This is the lowest plate of a quadcopter; it holds four motor arms, each lifting up to 38 N at a motor 225 mm from the centre, and carries the gear in nose and tail. From the aircraft's centre (x sideways, y aft, mm), M3 screws rise through it at (±28, ±35), (±30.5, ±63) and (0, ±37) for the arms, and at (±21.3, −115.5) and (±16.5, 161) for posts; a transmitter takes M2 screws on a 20 mm square round (0, 113), and 5.7 mm screw heads above the plate at (±15.25, ±15.25) must be reached from below. Two upright camera plates, 3 mm thick, stand in it on 8 mm long tabs at (±15.5, −132) and (±15.5, −114), and a 16 mm capacitor lying along y at (−4, 75.5) is tied down; 2,000 are needed a year.

Everything meets this piece on a flat face, so it is a flat plate: 2.5 mm carbon laminate, stiff for its mass, drilled and routed in one set-up.

It is widest, 84 mm, where the arms leave it, because there each arm's lift turns into bending of the plate. Nose and tail carry only light gear and narrow to about 43 mm, with windows that save mass.

The M3 holes are 3.2 mm and the M2 holes 2.2 mm. Under the four hidden screw heads the holes are 6.5 mm, so a 5.7 mm head passes as well as its key.

The camera slots are 3.3 × 8.3 mm, which gives the tabs 0.3 mm of play. A round cutter cannot leave a square corner, so a 2 mm hole at each corner makes room for the tab. Two slots of 2.6 × 4 mm beside the capacitor take a cable tie.

The model, in FreeCAD:

```python
"""Bottom plate."""

import math
import FreeCAD as App
import Part
from FreeCAD import Vector

QUADRANTS = [(1, -1), (-1, -1), (-1, 1), (1, 1)]  # front left, front right, rear right, rear left
PLATE_T = 2.5


def pair(x, y):
    return [(x, y), (-x, y)]


def four(x, y):
    return [(sx * x, sy * y) for sx, sy in QUADRANTS]


def other_side(corners):
    return [(-x, y, r) for x, y, r in reversed(corners)]


def other_end(corners):
    return [(x, -y, r) for x, y, r in reversed(corners)]


def symmetric(half):
    return half + [corner for corner in other_side(half) if corner[0]]


def both_sides(*windows):
    return [side for window in windows for side in (window, other_side(window))]


def oblong(x, y, width, length, r):
    return [(x + sx * width / 2, y + sy * length / 2, r) for sx, sy in ((1, -1), (1, 1), (-1, 1), (-1, -1))]


M3_CLEAR, M2_CLEAR = 3.2, 2.2
CORNER_R = 1.1  # inside corners left by the cutter
INNER_BOLT, OUTER_BOLT = (28, 35), (30.5, 63)
CENTRE_BOLT_Y = 37
CENTRE_BOLTS = [(0, CENTRE_BOLT_Y), (0, -CENTRE_BOLT_Y)]
NOSE_POSTS, TAIL_POSTS = pair(21.3, -115.5), pair(16.5, 161)
STACK_PITCH = 30.5  # the standard square of flight stacks
STACK_HOLES = four(STACK_PITCH / 2, STACK_PITCH / 2)
STACK_ACCESS_D = 6.5
ROOT_FLANK = [(29, 22.5, 2), (42, 39, 6)]
CAMERA_Y = -126
CHEEK_X, CHEEK_T = 14, 3  # inner face and thickness
TAB_L = 8
TAB_PLAY = 0.3
RELIEF_D, RELIEF_INSET = 2, 0.65  # the cutter dips into each square inside corner
FOOT_TABS = (-6, 12)


def tab_slots(*tabs):
    return [oblong(x, y, CHEEK_T + TAB_PLAY, TAB_L + TAB_PLAY, 0) for at in tabs for x, y in pair(CHEEK_X + CHEEK_T / 2, CAMERA_Y + at)]


def reliefs(slots):
    """Centres of the holes that free the corners of square slots."""
    inset, holes = RELIEF_INSET, []
    for slot in slots:
        mx, my = (sum(corner[k] for corner in slot) / 4 for k in (0, 1))
        holes += [(x + (inset if x < mx else -inset), y + (inset if y < my else -inset)) for x, y, _ in slot]
    return holes


VTX_Y = 113
VTX_PITCH = 20
VTX_HOLES = [(x, VTX_Y + y) for x, y in four(VTX_PITCH / 2, VTX_PITCH / 2)]
CAPACITOR_X = -4
CAPACITOR_Y = 75.5
CAPACITOR_D = 16
TIE_SLOT = (2.6, 4)
WAIST = [(ROOT_FLANK[0][0], way * ROOT_FLANK[0][1], 6) for way in (-1, 1)]
WING = [(*ROOT_FLANK[1][:2], 2), (38, 72, 3)]
BOTTOM_OUTLINE = symmetric([(5, -143, 2), (7.5, -141, 2), (10.5, -142.5, 2), (18, -142.5, 5), (25, -134, 8), (28.3, -112, 2), (21.3, -103, 4), (21.3, -79, 4)]
                           + other_end(WING) + WAIST + WING + [(26, 76, 3), (25, 90, 3), (21.5, 95, 3), (21.5, 135, 4), (24.5, 143, 2), (20, 172, 3), (12, 178, 3)])
BOTTOM_WINDOWS = both_sides([(3, -101, 1.5), (10, -98, 1.5), (10, -86, 1.5), (3, -80, 1.5)], [(3, 80, 1.5), (10, 84, 1.5), (10, 93, 1.5), (3, 95, 1.5)]) + [
    oblong(0, VTX_Y, 11, 22, 3)] + [oblong(CAPACITOR_X + x, y, *TIE_SLOT, CORNER_R) for x, y in pair(CAPACITOR_D / 2 + TIE_SLOT[0] / 2 - 0.3, CAPACITOR_Y)]
BOTTOM_SLOTS = tab_slots(*FOOT_TABS)
BOTTOM_HOLES = {M3_CLEAR: NOSE_POSTS + TAIL_POSTS + four(*INNER_BOLT) + four(*OUTER_BOLT) + CENTRE_BOLTS, M2_CLEAR: VTX_HOLES, STACK_ACCESS_D: STACK_HOLES}


def outline(corners):
    """A face through the corners, each rounded to its own radius."""
    points = [Vector(x, y, 0) for x, y, _ in corners]
    bends = []  # start, middle and end of each corner's arc
    for i, (_, _, r) in enumerate(corners):
        corner = points[i]
        back = (points[i - 1] - corner).normalize()
        ahead = (points[(i + 1) % len(points)] - corner).normalize()
        half = back.getAngle(ahead) / 2
        reach = r / math.tan(half)
        middle = corner + (back + ahead).normalize() * (r / math.sin(half) - r)
        bends.append((corner + back * reach, middle, corner + ahead * reach))

    edges = []
    for i, (start, middle, end) in enumerate(bends):
        if corners[i][2]:
            edges.append(Part.Arc(start, middle, end).toShape())
        following = bends[(i + 1) % len(bends)][0]
        if end.distanceToPoint(following) > 1e-6:
            edges.append(Part.LineSegment(end, following).toShape())
    return Part.Face(Part.Wire(edges))


corners = BOTTOM_OUTLINE
thickness = PLATE_T
windows = BOTTOM_WINDOWS + BOTTOM_SLOTS
holes = {**BOTTOM_HOLES, RELIEF_D: reliefs(BOTTOM_SLOTS)}

piece = outline(corners).extrude(Vector(0, 0, thickness))
for window in windows:
    piece = piece.cut(outline(window).extrude(Vector(0, 0, thickness)))
for d, places in holes.items():
    for x, y in places:
        piece = piece.cut(Part.makeCylinder(d / 2, thickness + 2, Vector(x, y, -1)))

result = piece.removeSplitter()
Part.show(result)
```
